A rubber suction cup is pushed over a barbed metal stem. Its neck must not widen, or the barb pulls out. Design the piece that prevents this.

- The neck has a groove, 12.6 mm across at its root and 2 mm wide, with root corners of 0.5 mm radius. Heights count from the groove's lower side.
- From 2 to 4 mm lies a rubber bead, 14.5 mm across, which can be folded by hand. Below 0 the rubber is 18 mm across.
- The stem is 6 mm and its barb 8.6 mm. While the barb passes, take 1 MPa of rubber pressure on the groove's root.
- Stay within 15 mm across, the width of the collar above.
- It must survive cup changes at 5 to 60 °C with a light oil film.
- One per cup, 20,000 a year.

The piece has to be much stiffer than rubber, but its load is small. A closed ring in PA6 does it, and a split one would open just when it is needed.

With a 12.6 mm bore and 14.2 mm outside, the wall is 0.8 mm. Its section is 1.5 mm² after rounding, so the hoop stress is 1 × 12.6 × 2 / (2 × 1.5) = 8.4 MPa, far below what PA6 carries at 60 °C for the moment that the barb takes to pass. The outside stays 0.15 mm inside the bead's edge.

The height of 2 mm fills the groove. The bore's edges are rounded to 0.5 mm, so they lie in the groove's corners and don't cut the rubber. The bead is folded through the ring, so the ring itself needn't stretch.

It is injection moulded. Because both ends of the bore are rounded, two pins form it and meet half way.

The part in FreeCAD (millimetres):

```python
"""Neck ring."""

import FreeCAD as App
import Part
from FreeCAD import Vector

GROOVE_H = 2
GROOVE_D = 12.6
GROOVE_R = 0.5  # at the groove's roots, and on the ring's edges that lie in them
RING_D = 14.2

ring = Part.makeCylinder(RING_D / 2, GROOVE_H)
ring = ring.cut(Part.makeCylinder(GROOVE_D / 2, GROOVE_H + 2, Vector(0, 0, -1)))
bore_edges = [
    e for e in ring.Edges
    if isinstance(e.Curve, Part.Circle) and abs(e.Curve.Radius - GROOVE_D / 2) < 1e-4
]
ring = ring.makeFillet(GROOVE_R, bore_edges)

result = ring
Part.show(result)
```
